This part closes the motor end of a small indoor servo and carries the idle arm of its swinging bracket. Datum: joint axis at x 0, y 0; rear face at z 0, z inward; mm.

- Middle case: meets it at z 11, outline 20 x 40 centred on y 10, with a lip 1 high, inset 0.95.
- Case screws, 2 mm: arrive from the seam at x ±7.5, y −7.5 and 27.5; tips at z 6.5.
- Fixed bracket: 2 x 6 screws reach z 4 at x ±7.5, y 12.5 and 27.5. Add spare holes at y −4.5.
- Idler bush: bore 6, z −0.3 to −4.4, 36 N radially; a flanged 3 x 6 screw seats at z −4.7.
- Board: 16 x 36 centred on y 10, underside at z 4, pressed down at x ±7.3, y −3.5; notched round the corner columns, and with radius 2.4 about x ±7.5, y 12.5.
- Motor: 15.5 across at y 20.2; tags reach z 2.8.
- Lead grommet: neck 6.3 x 3.3, centred on the seam at x 0, y −10.

50,000 a year.

Many fixings and a pivot in one piece, at 50,000 a year, point to injection moulding. PA6-GF30 is stiff and holds thread-forming screws.

The pivot is a 5.8 mm boss moulded with the floor. At 36 N and a lever of 2.35 mm its root sees 85 N mm / 18.5 mm³ = 4.6 MPa, so it needs no metal core. Its 2.4 mm pilot hole is blind.

Walls are 1.75 mm and the floor 1.5. In the corner columns, pilot holes of 1.6 mm run in from both ends and meet, so at the lower corners case screw and bracket screw share a column with 2.5 mm between their tips. The other bracket screws have blind bosses that end at z 5.6, which keep dust out.

Two ledges at z 4 hold the board, and the spare holes sit inside them. These are only 3.1 mm deep, so the bracket's 2 x 6 screws don't fit there: driven home, they would break through the 0.9 mm floor to the board. The spare holes therefore take 2 x 5 screws, which reach z 3 through 2 mm of sheet; no screw there may reach further. With 3 mm in the plastic instead of 4, they hold about a quarter less. A rebate with 0.05 mm of play takes the lip. Half the grommet's slot is cut in the rim, 6.1 mm wide, so the neck is squeezed. Outside, the cover has 0.5 degree of draft and a bevel round its face.

The part in CadQuery (millimetres):

```python
"""Rear cover."""

import math
import cadquery as cq

CASE_W, CASE_L, CASE_R = 20.0, 40.0, 1.5
CASE_MID = 10.0
CASE_TOP = CASE_MID - CASE_L / 2
REAR_SEAM = 11.0
BEVEL_LENGTH, BEVEL_DEPTH = 2.5, 0.9
DRAFT = 0.5
WALL, FLOOR, FLOOR_R = 1.75, 1.5, 0.45
LAP_INSET, LAP_HEIGHT, LAP_PLAY = 0.95, 1.0, 0.05
SCREW_X, SCREW_PITCH = 7.5, 15.0
CORNERS = [(sx * SCREW_X, CASE_MID + sy * (CASE_L - CASE_W + 2 * SCREW_X) / 2) for sy in (-1, 1) for sx in (-1, 1)]
FLANGE_CENTRE = CORNERS[-1][1] - SCREW_PITCH / 2
REAR_SCREWS = [(sx * SCREW_X, FLANGE_CENTRE + sy * SCREW_PITCH / 2) for sy in (-1, 1) for sx in (-1, 1)]
SPARE_HOLES = [(x, y + 3.0) for x, y in CORNERS[:2]]  # for 2 x 5 screws; a 2 x 6 would reach the board
COLUMN_R = 2.1
PILOT_D = 1.6
PILOT_LEAD = 0.25
PILOT_DEPTH, PILOT_FLOOR = 4.7, 0.9  # the bracket screws' holes are blind, except in the corner columns
DECK_UNDER = 22.8
PIVOT_D, PIVOT_PILOT_D, PIVOT_PILOT_END = 5.8, 2.4, 1.8
LEAD_IN = 0.3
MOTOR_L = 18.0
BOARD_T = 0.8
BOARD_TOP = DECK_UNDER - MOTOR_L
BOARD_Z = BOARD_TOP - BOARD_T
IDLER_FACE = -4.7
GROMMET_NOTCH = (6.1, 3.1)


def lean(height):
    """How far a drafted wall leans over a height."""
    return height * math.tan(math.radians(DRAFT))


def drafted(*sections):
    """A solid with straight walls through (sketch, z) sections."""
    sketches = [sketch.moved(cq.Location((0, 0, z))) for sketch, z in sections]
    return cq.Workplane("XY").placeSketch(*sketches).loft(ruled=True)


def seat(d, depth, lead=LEAD_IN, angle=0.0):
    """What a flat-bottomed hole with a lead-in takes away, from z = 0 down; d is its size at the bottom, and angle its draft."""
    mouth = d + 2 * (depth - lead) * math.tan(math.radians(angle))
    profile = [(0, 0), (mouth / 2 + lead, 0), (mouth / 2, -lead), (d / 2, -depth), (0, -depth)]
    return cq.Workplane("XZ").polyline(profile).close().revolve(360, (0, 0, 0), (0, 1, 0))


def flipped(hole):
    return hole.rotate((0, 0, 0), (1, 0, 0), 180)


def case_outline(inset=0.0):
    return (
        cq.Sketch()
        .push([(0, CASE_MID)])
        .rect(CASE_W - 2 * inset, CASE_L - 2 * inset)
        .reset()
        .vertices()
        .fillet(CASE_R - inset)
    )


def cross_outline(inset, radius):
    """The case's rectangle less a block in each corner, rounded about its screw."""
    blocks = [(x + math.copysign(radius, x), y + math.copysign(radius, y)) for x, y in CORNERS]
    return (
        cq.Sketch()
        .push([(0, CASE_MID)])
        .rect(CASE_W - 2 * inset, CASE_L - 2 * inset)
        .reset()
        .push(blocks)
        .rect(4 * radius, 4 * radius, mode="s")
        .reset()
        .vertices(cq.selectors.BoxSelector((*CORNERS[0], -1), (*CORNERS[-1], 1)))
        .fillet(radius)
        .reset()
    )


def room_outline(inset=0.0):
    """The inside of the case, round its four screw columns."""
    return (
        cross_outline(WALL + inset, COLUMN_R + inset)
        .vertices(">X or <X or >Y or <Y")
        .fillet(0.6 - inset)
    )


def hollow(mouth, floor):
    """What a case part's room takes away: drafted from its mouth, and rounded at its floor."""
    room = drafted((room_outline(lean(mouth - floor)), floor), (room_outline(), mouth))
    return room.faces("<Z").edges().fillet(FLOOR_R)


def cover_skin(seam, face):
    """A cover's outside: drafted from its seam, and bevelled round its face."""
    inset = lean(seam - face - BEVEL_LENGTH)
    return drafted(
        (case_outline(inset + BEVEL_DEPTH), face),
        (case_outline(inset), face + BEVEL_LENGTH),
        (case_outline(), seam),
    )


def boss(x, y, top):
    """A round boss on the floor, drafted from its top."""
    height = top - FLOOR
    return cq.Workplane(obj=cq.Solid.makeCone(COLUMN_R + lean(height), COLUMN_R, height, cq.Vector(x, y, FLOOR)))


room = hollow(REAR_SEAM, FLOOR)

# Bosses for the bracket's screws, and round the spare holes two ledges for the board
for x, y in REAR_SCREWS[:2]:
    room = room.cut(boss(x, y, PILOT_DEPTH + PILOT_FLOOR))
spread = 2 * lean(BOARD_Z - FLOOR)
for x, y in SPARE_HOLES:
    ledge = (
        cq.Workplane("XY", origin=(x, y - COLUMN_R, FLOOR))
        .rect(1.8 * COLUMN_R + spread, 2 * COLUMN_R + spread)
        .workplane(offset=BOARD_Z - FLOOR)
        .rect(1.8 * COLUMN_R, 2 * COLUMN_R)
        .loft(ruled=True)
    )
    room = room.cut(boss(x, y, BOARD_Z).union(ledge))

cover = cover_skin(REAR_SEAM, 0).cut(room)

# The rebate for the lips that register the seam; it stops short of the corner columns
lap = REAR_SEAM - LAP_HEIGHT - LAP_PLAY
cover = cover.cut(
    cq.Workplane("XY", origin=(0, 0, lap))
    .placeSketch(cross_outline(LAP_INSET - LAP_PLAY, COLUMN_R + 0.5 - 2 * LAP_PLAY))
    .extrude(2 * LAP_HEIGHT)
)

# Idler pivot
pivot = (
    cq.Workplane("XY", origin=(0, 0, IDLER_FACE))
    .circle(PIVOT_D / 2)
    .extrude(PIVOT_PILOT_END + 0.8 - IDLER_FACE)
    .faces("<Z")
    .edges()
    .chamfer(0.3)
)
pivot_pilot = flipped(seat(PIVOT_PILOT_D, PIVOT_PILOT_END - IDLER_FACE, 0.3, DRAFT))
cover = cover.union(pivot).cut(pivot_pilot.translate((0, 0, IDLER_FACE)))

# Pilot holes: from both ends at the corners, and blind elsewhere
for places, depth in ((CORNERS + REAR_SCREWS[:2], PILOT_DEPTH), (SPARE_HOLES, BOARD_Z - PILOT_FLOOR)):
    pilot = flipped(seat(PILOT_D, depth, PILOT_LEAD, DRAFT))
    for x, y in places:
        cover = cover.cut(pilot.translate((x, y, 0)))
pilot = seat(PILOT_D, REAR_SEAM - PILOT_DEPTH, PILOT_LEAD, DRAFT)
for x, y in CORNERS:
    cover = cover.cut(pilot.translate((x, y, REAR_SEAM)))

# The half of the lead's way out that lies on this side of the rear seam
notch = (
    cq.Workplane("XY")
    .box(GROMMET_NOTCH[0], WALL + 2, GROMMET_NOTCH[1] + 3.0, centered=(True, False, True))
    .edges("|Y")
    .fillet(GROMMET_NOTCH[1] / 2)
    .translate((0, CASE_TOP - 1, REAR_SEAM + 1.5))
)
cover = cover.cut(notch)

result = cover
```
